An operator pushes and steers a 33 kg cleanroom cart by this piece, gripping it with two gloved hands at a height between 850 and 1,050 mm. It rises from two hollow corner posts whose centres are 490 mm apart across the cart; their bores are 27 mm square and their capped tops are 700 and 710 mm above the floor. Outward from the posts' centre line it may reach 95 mm, and the hands need room from goods on the shelf. It must take 250 N horizontally at the grip, even if one side bears it all. It is wiped with isopropanol. Build 200 a year.

One bent tube gives a smooth grip with no joints to clean. I choose 304 round tube, 25 x 1.5, which enters the 27 mm bores. With 250 N on one leg, the section at the lower post top sees 250 x 227 / 614 mm³ = 92 MPa, under half of yield.

The feet stand upright, then the legs lean outward by 16 degrees. That moves the grip 59 mm away from the shelf; with the tube's radius it reaches 72 mm, inside the 95 allowed. The top comes to 939 mm. The lean begins about 3 mm above the taller post, so both feet pass straight through their caps.

All four bends have a 50 mm centre-line radius, twice the diameter, so one mandrel die makes them. The upright feet leave 63 mm of straight tube at each end for the bender to hold.

CAD program (CadQuery, mm):

```python
"""Handle. Z = 0 is the lower post's capped top, 700 mm above the floor; +X is outward from the posts' centre line."""

import math

import cadquery as cq

WIDTH = 520
TUBE = 30
WALL = 1.5  # of all tubes
POST_Y = (WIDTH - TUBE) / 2
SIDES = (-POST_Y, POST_Y)
HANDLE_D, HANDLE_BEND, HANDLE_LEAN = 25, 50, 16
KINK_H, HANDLE_LEG = 20, 215  # the legs lean from so high over the short post; from there to the middle of the grip
SOCKET = 50  # the feet stand upright inside the posts

lean = cq.Vector(math.sin(math.radians(HANDLE_LEAN)), 0, math.cos(math.radians(HANDLE_LEAN))) * HANDLE_LEG
near, far = (
    [cq.Vector(0, y, -SOCKET), cq.Vector(0, y, KINK_H), cq.Vector(0, y, KINK_H) + lean] for y in SIDES
)
path = cq.Wire.makePolygon([*near, *reversed(far)]).fillet(HANDLE_BEND)

handle = (
    cq.Workplane("XY", origin=near[0].toTuple())
    .circle(HANDLE_D / 2)
    .circle(HANDLE_D / 2 - WALL)
    .sweep(path)
)

result = handle
```
